Three lasers of 0.45 kg each and one end of an optical plate stand on this shelf in a cell sorter's cabinet. Measured from the instrument's front left corner on the bench, its top is at z = 400 and it spans between steel walls at x = 102 and x = 693, to which its ends are welded; a 40 mm square post fills the front right corner (x 653–693, y 40–80), and an upright panel at y 150–152 reaches its underside. The plate with its load weighs about 9 kg by estimate and stands on four rubber mounts, two of them here, with M6 screws from below at (246, 165) and (540, 140). The lasers take M4 screws from above at x = 294 and 406, y = 315, 375 and 435, and a partition stands on top at y 260–262. The cabinet is dry, its front is at y = 40, and 200 shelves are needed a year.

The shelf has to span 591 mm between the walls without sagging under the lasers. I make it from 2 mm DC01, cut by laser, and turn its front and rear edges down 20 mm on a brake. The lasers weigh 3 x 0.45 x 9.81 = 13 N. Even if one flange alone carried them at mid-span, its stress would be 13 x 591 / 4 / (2 x 20² / 6) = 14 MPa, and it would sag 13 x 591³ / (48 x 210000 x 2 x 20³ / 12) = 0.2 mm. Turned down, the flanges leave the top flat for lasers and partition.

The optical plate's mounts stand 13 and 10 mm from the upright panel's faces, so their load passes almost straight into it. Their 6.6 mm holes let M6 screws through from below.

The lasers are screwed on from above, so six M4 clinch nuts sit under the sheet in drilled 5.4 mm holes; nobody has to hold a loose nut there. The sheet runs from y = 40 to 480, and a 41 mm square is cut from its front right corner for the post, to x = 652 and y = 81. A 40 mm notch would leave the 40 mm post no play, and steel section can measure a few tenths over its nominal size, so some posts wouldn't go in between shelf and wall.

CAD program (FreeCAD, mm):

```python
"""Shelf."""

import FreeCAD as App
import Part
from FreeCAD import Vector

CAB_W = 695
T = 2
TUBE = 40
FRONT = 40
INSIDE = CAB_W - T
BAY_X = 102
SHELF_Z = 400
SHELF_END = 480
CLINCH = {3: (4.2, 6.3, 1.5), 4: (5.4, 7.9, 2), 5: (6.4, 8.7, 2)}  # every thread in sheet is a clinch nut: its hole, body and height
NUT4 = CLINCH[4][0]
STREAM_X = 856
STREAM_Y = 165
ISOLATORS = [(-610, 0), (-316, -25), (94, -42), (94, 50)]
LASERS = [(350, y) for y in (315, 375, 435)]
LASER_SCREWS = [(x + s * 56, y) for x, y in LASERS for s in (-1, 1)]


def block(x0, x1, y0, y1, z0, z1, r=0):
    """A box; r rounds its two upper edges along x."""
    solid = Part.makeBox(x1 - x0, y1 - y0, z1 - z0, Vector(x0, y0, z0))
    if r:
        edges = [e for e in solid.Edges if e.BoundBox.YLength < 0.01 and e.BoundBox.ZLength < 0.01 and e.CenterOfMass.z > z1 - 0.01]
        solid = solid.makeFillet(r, edges)
    return solid


def rounds(spots, d, about=(0, 0)):
    return [Part.makeCylinder(d / 2, 3 * T, Vector(u + about[0], v + about[1], SHELF_Z - 2 * T)) for u, v in spots]


# Sheet with a flange down at the front and back, inner bend radius T
shelf = block(BAY_X, INSIDE, FRONT, SHELF_END, SHELF_Z - 20, SHELF_Z, 2 * T)
shelf = shelf.cut(block(BAY_X, INSIDE, FRONT + T, SHELF_END - T, SHELF_Z - 20, SHELF_Z - T, T))

for hole in rounds(ISOLATORS[:2], 6.6, (STREAM_X, STREAM_Y)) + rounds(LASER_SCREWS, NUT4):
    shelf = shelf.cut(hole)

# Notch for the tube, with 1 of play
shelf = shelf.cut(block(INSIDE - TUBE - 1, INSIDE, FRONT, FRONT + TUBE + 1, SHELF_Z - 20, SHELF_Z))

result = shelf.removeSplitter()
Part.show(result)
```
